A robot's head is pitched up and down through one flat cheek, which joins the joint's output hub to the link that carries the head. Measure from the pitch axis on the cheek's inner face, x away from the head and y up, with the head level. The hub takes three M2.5 screws at a radius of 6.25 mm, at 90°, 210° and 330°, and between them three 2.5 mm dowels, at 30°, 150° and 270°, which stand out 2.5 mm. The link has M2.5 threads at (-26.5, ±13). A cover's side wall begins at x = -31.3, and its outer face lies 3 mm outside the datum face, which nothing should pass. The cover's roof runs on over the cheek as far as x = -23, with its underside at y = 18.6. This cheek alone carries the torque: 5 N m rated, 11 N m at peak, in both directions. One is needed a year, for indoor use.

All the torque crosses a circle only 12.5 mm across, so the dowels govern. At peak each takes 11 / (3 x 0.00625) = 587 N. Between the slot's lead-in and the dowel's chamfer it bears on 1.95 mm of depth: 587 / (2.5 x 1.95) = 120 MPa, well within 6061-T6.

Three round holes would have to match the dowels exactly. Three radial slots, 2.52 mm wide, centre the cheek and share the torque while they forgive errors in radius. They are milled after the 3 mm outline is laser-cut.

At the link, two screws 26 mm apart take 11 / 0.026 = 423 N each. Their grip may slip at that peak. The countersunk heads then bear in their cones, and the shanks see about 140 MPa. Countersinking also keeps every head within the 3 mm. The outline is a semicircle of 18.5 mm radius with straight sides, ending 31 mm from the axis, 0.3 short of the cover's wall. Its upper edge lies 0.1 under the cover's roof.

The part in build123d (millimetres):

```python
"""Upper output cheek. Drawn flat, its inner face on z = 0."""

import math
from types import SimpleNamespace as Sizes
from build123d import *

CLEAR = {1.6: 1.8, 2: 2.2, 2.2: 2.5, 2.5: 2.7, 2.9: 3.2, 3: 3.4, 4: 4.5}
SUNK = 2.24  # a countersunk head, in thread diameters
LEAD_IN = 0.3
BOND = 0.04  # play of a bonded metal seat
SLIP = 0.02  # play of a dowel or journal that slides in
BEARINGS = {
    "MF52": Sizes(d=2, od=5, w=2.5, flange=6.2, lip=0.6, ring=3, grams=0.25),
    "MF83": Sizes(d=3, od=8, w=3, flange=9.2, lip=0.6, ring=4.6, grams=0.7),
    "MF84": Sizes(d=4, od=8, w=3, flange=9.2, lip=0.6, ring=5.4, grams=0.6),
    "MF106": Sizes(d=6, od=10, w=3, flange=11.2, lip=0.6, ring=7.4, grams=0.8),
    "F6702": Sizes(d=15, od=21, w=4, flange=23, lip=0.8, ring=17, grams=3.9),
    "F6803": Sizes(d=17, od=26, w=5, flange=28, lip=1, ring=20, grams=9),
}
for bearing in BEARINGS.values():
    bearing.seat = bearing.od + BOND / 2  # for a bonded outer ring
MINI = BEARINGS["MF83"]
HUB_LIP = 0.6
ENCODER_D = 19
IDLER_D = 6
YOKE_PLAY = 0.3
DOWEL_TRAVEL = 0.3
LEAD_HOLE = 3
LEAD_ROOM = 3


def joint_sizes(**given):
    """The heights in a joint follow from its reducer and its motor."""
    j = Sizes(**given)
    j.face = HUB_LIP + BEARINGS[j.bearing].lip
    j.spline = j.cup + j.depth
    j.spline_top = j.spline + j.spline_w
    j.top = j.spline_top + 1
    j.clamp = j.cup + j.boss_h
    j.set_screws = j.spline - j.hub_h / 2
    j.stack_z = j.top + j.winding
    j.wall = j.stack_z + j.stack + j.winding + LEAD_ROOM
    j.back = j.wall + MINI.w - MINI.lip
    j.encoder = j.back + 2.7
    j.length = j.back + 8.4
    j.cap_end = j.length - 1 - YOKE_PLAY
    j.idler = j.cap_end - 2.4
    j.seat = j.spline - 2.1 * j.screw + j.screw_l
    j.thread, j.head_room, j.floor = 2.6 * j.screw, 1.6 * j.screw + 0.9, j.cup - 1.2
    j.leads, j.signals = j.wall - LEAD_HOLE / 2 - 0.1, j.encoder - 1.5
    j.cap_wall = (j.od - ENCODER_D - 1) / 2  # which the encoder lead's sleeve lines from end to end
    return j


LARGE = joint_sizes(size=11, od=44, bearing="F6803", cup=7.6, depth=17.2, spline_d=40, spline_w=5, pcd=35, screw=2.5, screw_l=30, teeth_d=27.94, room=29.6,
                    boss=17.5, boss_h=2.35, boss_bore=7, out_pcd=12.5, dowel_l=16, hub=12.5, hub_h=3.6, shaft=5, flat=2, stator=28, stack=8, winding=2.5, rotor=17, rotor_bore=10)
CHEEK_T = 3
UPPER_R, UPPER_END = 18.5, -31
UPPER_SCREWS = [(-26.5, -13), (-26.5, 13)]
CUT = Mode.SUBTRACT
STAND = (Align.CENTER, Align.CENTER, Align.MIN)
Z = Vector(0, 0, 1)


def aim(at, way, across=None):
    """The place at a point whose z axis points that way."""
    return Plane(at, x_dir=across, z_dir=way).location


def rod(d, at, way, length, mode=Mode.ADD):
    with Locations(aim(at, way)):
        Cylinder(d / 2, length, align=STAND, mode=mode)


def hole(d, at, way, depth):
    rod(d, at, way, depth, CUT)


def countersink(d, at, way):
    with Locations(aim(at, way)):
        Cone(d / 2, 0, d / 2, align=STAND, mode=CUT)


def seat(d, at, way, depth):
    """A reamed or bored hole with its lead-in."""
    hole(d, at, way, depth)
    with Locations(aim(at, way)):
        Cone(d / 2 + LEAD_IN, d / 2 - LEAD_IN, 2 * LEAD_IN, align=STAND, mode=CUT)


def sunk(d, at, way, depth):
    hole(CLEAR[d], at, way, depth)
    countersink(SUNK * d, at, way)


def circle(d, count, start=0):
    return [(d / 2 * math.cos(a), d / 2 * math.sin(a)) for a in (math.radians(start + 360 * k / count) for k in range(count))]


def outline(points, plane=Plane.XY):
    """A face through corners (u, v) or (u, v, radius)."""
    with BuildSketch(plane) as face:
        Polygon(*[p[:2] for p in points], align=None)
        for p in points:
            if len(p) > 2 and p[2]:
                fillet(face.vertices().sort_by_distance((p[0], p[1], 0))[0], p[2])
    return face.sketch


def dowel_slot(d, at, way, z=0, deep=CHEEK_T):
    """Upward from the face at z, with a lead-in. It holds a dowel across that way only."""
    for width, depth, taper in ((d + SLIP, deep, 0), (d + SLIP + 2 * LEAD_IN, LEAD_IN, 45)):
        with BuildSketch(Plane.XY.offset(z)) as slot:
            SlotCenterPoint(at, Vector(at) + Vector(way).normalized() * DOWEL_TRAVEL, width)
        extrude(slot.sketch, depth, taper=taper, mode=CUT)


def tangent(centre, r, point, side):
    """Where a line from the point touches the circle; side 1 lies anticlockwise of the point."""
    dx, dy = point[0] - centre[0], point[1] - centre[1]
    a = math.atan2(dy, dx) + side * math.acos(r / math.hypot(dx, dy))
    return centre[0] + r * math.cos(a), centre[1] + r * math.sin(a)


def lobe(centre, r, corners):
    """A disc drawn out to the corners, which run anticlockwise."""
    with BuildSketch() as face:
        with Locations(centre):
            Circle(r)
        add(outline([tangent(centre, r, corners[0], -1), *corners, tangent(centre, r, corners[-1], 1), centre]))
    return face.sketch


def output_circle(j, start=0):
    """Three screws and, between them, three dowels of the same size."""
    return circle(j.out_pcd, 3, start), circle(j.out_pcd, 3, start + 60)


def cheek_holes(j, output):
    """The output's screws and dowels, or the idler pin's seat. Three radial slots centre a cheek and share the torque, wherever the dowels stand."""
    if output:
        screws, dowels = output_circle(j, 90)
        for x, y in screws:
            sunk(j.screw, (x, y, CHEEK_T), -Z, CHEEK_T) if j is LARGE else hole(CLEAR[j.screw], (x, y, 0), Z, CHEEK_T)
        for at in dowels:
            dowel_slot(j.screw, at, at)
    else:
        seat(IDLER_D, (0, 0, 0), Z, CHEEK_T)


output = True

way = 1 if output else -1
with BuildPart() as cheek:
    extrude(lobe((0, 0), UPPER_R, [(way * UPPER_END, way * UPPER_R, 1), (way * UPPER_END, -way * UPPER_R, 1)]), CHEEK_T)
    cheek_holes(LARGE, output)
    for x, y in UPPER_SCREWS:
        sunk(2.5, (way * x, y, CHEEK_T), -Z, CHEEK_T)

result = cheek.part
```
